Design the pinion of a servo's first intermediate gear. It turns on a fixed pin, carries the wheel that the motor drives, and drives the second wheel.

All heights are from the bush face it rests on, z up.

- Pin: 1.5 mm h6, hardened.
- Carried wheel: 36 teeth, 0.7 mm thick, at the bottom, fixed against turning.
- Driven wheel: 36 teeth, module 0.3, 20°, shift −0.4, centre distance 6.75 mm, rim from z = 0.95 to 1.95; reduction 4:1. It is lowered into mesh from above.
- Another gear turns on the same pin and rests on this one at z = 2.2.
- 28 mN m at stall, 4,330 rpm, greased.
- 50,000 a year.

Nine teeth give the 4:1. A shift of +0.4 limits undercut and, against the wheel's −0.4, keeps the 6.75 mm centres. The root is then 2.19 mm in diameter round a 1.525 bore: only 0.33 mm of wall. With up to 28 mN m / 1.35 mm = 21 N on one tooth, before friction takes its share, that calls for steel, so it is 42CrMo4, turned, reamed, hobbed and hardened. The bore runs 0.025 mm free on the pin.

The wheel is keyed by the pinion's own teeth. Over the lowest 0.7 mm they are turned down from 3.54 to 3.0 mm, which leaves a shoulder for the wheel to seat against and needs no separate key. Full teeth cover the remaining 1.5 mm, past both edges of the driven wheel. Their upper ends are chamfered to lead that wheel in. The length of 2.2 mm brings the top face to where the next gear rests.

The part in CadQuery (millimetres):

```python
"""First pinion."""

import math
import cadquery as cq


class Gear:
    def __init__(self, module, teeth, pressure_angle, shift, backlash):
        self.module = module
        self.teeth = teeth
        self.pressure_angle = pressure_angle
        self.shift = shift
        self.backlash = backlash


FIRST_PINION = Gear(0.3, 9, 20, 0.4, 0)


def tip_d(gear):
    return gear.module * (gear.teeth + 2 + 2 * gear.shift)


def root_d(gear):
    return gear.module * (gear.teeth - 2.5 + 2 * gear.shift)


MIDDLE_PIN_D = 1.5
RUN_FIT = 0.025
FIRST_FACE = 0.7
FIRST_L = 2.2
FINE_STUB = 3
TOOTH_LEAD, TOOTH_LEAD_L = 0.12, 0.25  # chamfer on the end of a pinion that slides into mesh


def polar(r, angle):
    return r * math.cos(angle), r * math.sin(angle)


def tooth_outline(gear):
    """Involute teeth with one on +x."""
    pressure = math.radians(gear.pressure_angle)
    pitch_r = gear.module * gear.teeth / 2
    base, root, tip = pitch_r * math.cos(pressure), root_d(gear) / 2, tip_d(gear) / 2
    foot = max(base, root + 0.3 * gear.module)
    thickness = gear.module * (math.pi / 2 + 2 * gear.shift * math.tan(pressure)) - gear.backlash

    def half(r):
        roll = math.acos(min(base / r, 1))
        return thickness / (2 * pitch_r) + math.tan(pressure) - pressure - math.tan(roll) + roll

    step, middle = 2 * math.pi / gear.teeth, (foot + tip) / 2
    gap = step / 2 - half(foot)
    teeth = cq.Workplane("XY").moveTo(*polar(foot, -half(foot)))
    for at in (k * step for k in range(gear.teeth)):
        floor = [polar(root, at + step / 2 + side * gap * 0.3) for side in (-1, 1)]
        knees = [polar(root + (foot - root) * 0.3, at + step / 2 + side * gap * 0.82) for side in (-1, 1)]
        teeth = (
            teeth.threePointArc(polar(middle, at - half(middle)), polar(tip, at - half(tip)))
            .threePointArc(polar(tip, at), polar(tip, at + half(tip)))
            .threePointArc(polar(middle, at + half(middle)), polar(foot, at + half(foot)))
            .threePointArc(knees[0], floor[0])
            .threePointArc(polar(root, at + step / 2), floor[1])
            .threePointArc(knees[1], polar(foot, at + step - half(foot)))
        )
    return teeth.close()


gear = FIRST_PINION
length = FIRST_L
bore = MIDDLE_PIN_D + RUN_FIT
stub = FINE_STUB
stub_from = 0
stub_to = FIRST_FACE
tip = tip_d(gear) / 2

turned = (
    cq.Workplane("XY")
    .workplane(offset=stub_from)
    .circle(tip_d(gear))
    .circle(stub / 2)
    .extrude(stub_to - stub_from)
)
lead = (
    cq.Workplane("XZ")
    .polyline([
        (tip - TOOTH_LEAD, length),
        (tip + TOOTH_LEAD, length),
        (tip + TOOTH_LEAD, length - 2 * TOOTH_LEAD_L),
    ])
    .close()
    .revolve(360, (0, 0, 0), (0, 1, 0))
)

result = (
    tooth_outline(gear)
    .extrude(length)
    .cut(turned)
    .cut(lead)
    .faces(">Z")
    .workplane(origin=(0, 0, length))
    .hole(bore)
)
```
